At the upper end of a robot's drive rod a roller bearing with its own seals sits in an open eye, and this ring keeps its outer ring from working out of the seat. With the eye's open face as datum, the eye is 72 mm across and can be tapped, the 47 mm bearing lies 2 mm below the face, and a 40 mm steel bar that clamps the bearing's inner ring passes out through the middle, turning against the eye as the arm moves. The bearing carries its load crosswise, so hardly any thrust reaches the ring; expect carton dust, and a need of 40 a year.

Almost no force acts here, so 6061-T6 turned from bar is enough. The ring follows the eye at 72 mm and is 4 mm thick, which takes the heads of two countersunk M4 screws on a 60 mm circle.

A spigot, 46.9 mm across, centres the ring in the bearing's seat. It reaches 1.8 mm in, so 0.2 mm stays free in front of the outer ring. The ring then always seats on the eye and never squeezes the bearing.

The bore is 41 mm. That clears the turning bar by 0.5 mm all round and still covers 3 mm of the bearing's rim. The spigot side is turned first, then the ring is parted off and faced.

CAD program (CadQuery, mm):

```python
"""Eye ring."""

import cadquery as cq

PILOT_PLAY = 0.05
LEAD = 0.5  # lead-in chamfer
CLEAR = {4: 4.5, 5: 5.5, 6: 6.6, 8: 9, 10: 11, 12: 13.5}
CSK_D = {4: 9.2, 6: 13.7}
B5005 = (25, 47, 30, 34)
EYE_R = 36
LIP = 2
CAP_PCD = 60
END_PLAY = 0.2
DRIVE_EYE_T = 34
EYE_RING_T = 4

pilot, inside, tip = (B5005[1] - 2 * PILOT_PLAY) / 2, B5005[1] / 2 - 3, END_PLAY + LIP + B5005[2] - DRIVE_EYE_T

result = (
    cq.Workplane("XY")
    .circle(EYE_R)
    .circle(inside)
    .extrude(EYE_RING_T)
    .faces("<Z")
    .workplane()
    .circle(pilot)
    .circle(inside)
    .extrude(-tip)
    .faces("<Z")
    .edges(cq.selectors.RadiusNthSelector(-1))
    .chamfer(0.3)
    .faces(">Z")
    .edges()
    .chamfer(LEAD)
    .faces(">Z")
    .workplane(origin=(0, 0, 0))
    .polarArray(CAP_PCD / 2, 0, 360, 2)
    .cskHole(CLEAR[4], CSK_D[4], 90)
)
```
